Fingers in a cloth lift a kettle's lid by this knob. The lid weighs about 170 g, and the knob should be easy to grip, light, and free to turn.

It runs on an upright brass sleeve, 5.5 mm in diameter. At the bottom it stands on a collar 7 mm across. A rivet head, also 7 mm across, sits 16.2 mm above the collar and keeps it on. Nothing else touches it. The lid below is at boiling heat, with steam around it.

The shop has a press and can braze. We need 1,500 knobs a year, in the shape of a bud with three lobes.

A hollow knob is light, but a closed bud can't come off a press tool in one piece. I part it at its widest ring, 10.2 mm up, so the bowl and the cap each draw without an undercut. Both are brass C260, 0.5 mm thick, drawn from laser-cut discs and brazed together at that ring.

The bud is 19.5 mm across, enough for two fingers and a thumb. Three grooves of 1 mm radius run up the sides, divide it into lobes and give the cloth a hold. They are drawn along with each half.

The bowl rises from a small flat foot, and the cap adds 5.7 mm above the ring. Together they are 15.9 mm high, which leaves 0.3 mm under the rivet's head. The holes are 5.8 mm: they run freely on the sleeve, yet are too small to pass the collar or the head.

The model, in OpenSCAD:

```openscad
// The knob's bowl, standing on z = 0. The cap is a separate part and isn't modelled here.

$fn = 96;
eps = 0.01;

KNOB_WALL = 0.5;
KNOB_PLAY = 0.3;
KNOB_BOWL = [3, [2, 30], [11.5, 60]];
LOBES = 3;
GROOVE_R = 1;
GROOVE = [[4.2, -1], [10, 10.2]];  // path of a groove's centre, as [radius, height]
SLEEVE_D = 5.5;

flat = KNOB_BOWL[0];
foot_r = KNOB_BOWL[1][0];
foot_angle = KNOB_BOWL[1][1];
side_r = KNOB_BOWL[2][0];
sin_foot = sin(foot_angle);
cos_foot = cos(foot_angle);
KNOB_R = flat + foot_r * sin_foot + side_r * (1 - sin_foot);
KNOB_SEAM_Z = foot_r * (1 - cos_foot) + side_r * cos_foot;

// Points of an arc around c, with angles measured from straight down
function arc(c, r, from, to, steps) = [
    for (i = [0:steps])
        let (a = from + (to - from) * i / steps)
        c + r * [sin(a), -cos(a)]
];

// A groove's cutter: an arc that starts straight down at the rim
module groove(r) {
    end = GROOVE[0];
    start = GROOVE[1];
    run = start[0] - end[0];
    drop = start[1] - end[1];
    path_r = (run * run + drop * drop) / (2 * run);

    translate([start[0] - path_r, 0, start[1]])
        rotate([-90, 0, 0])
            rotate_extrude(angle = atan2(drop, path_r - run), $fn = 144)
                translate([path_r, 0])
                    circle(r = r, $fn = 48);
}

// The bowl (bottom) of the knob as a solid, extended above the seam by `above`.
module knob_form(inset = 0, above = 0) {
    foot = arc([flat, foot_r], foot_r - inset, 0, foot_angle, 5);
    side = arc([KNOB_R - side_r, KNOB_SEAM_Z], side_r - inset, foot_angle, 90, 18);

    difference() {
        rotate_extrude()
            polygon([
                [0, inset],
                each foot,
                for (i = [1:len(side) - 1]) side[i],
                if (above > 0) [KNOB_R - inset, KNOB_SEAM_Z + above],
                [0, KNOB_SEAM_Z + above]
            ]);
        for (i = [0:LOBES - 1])
            rotate([0, 0, (180 + 360 * i) / LOBES])
                groove(GROOVE_R + inset);
    }
}

module half() {
    difference() {
        knob_form();
        knob_form(KNOB_WALL, above = eps);
        translate([0, 0, -eps])
            cylinder(d = SLEEVE_D + KNOB_PLAY, h = KNOB_SEAM_Z + 3 * eps);
    }
}

half();
```
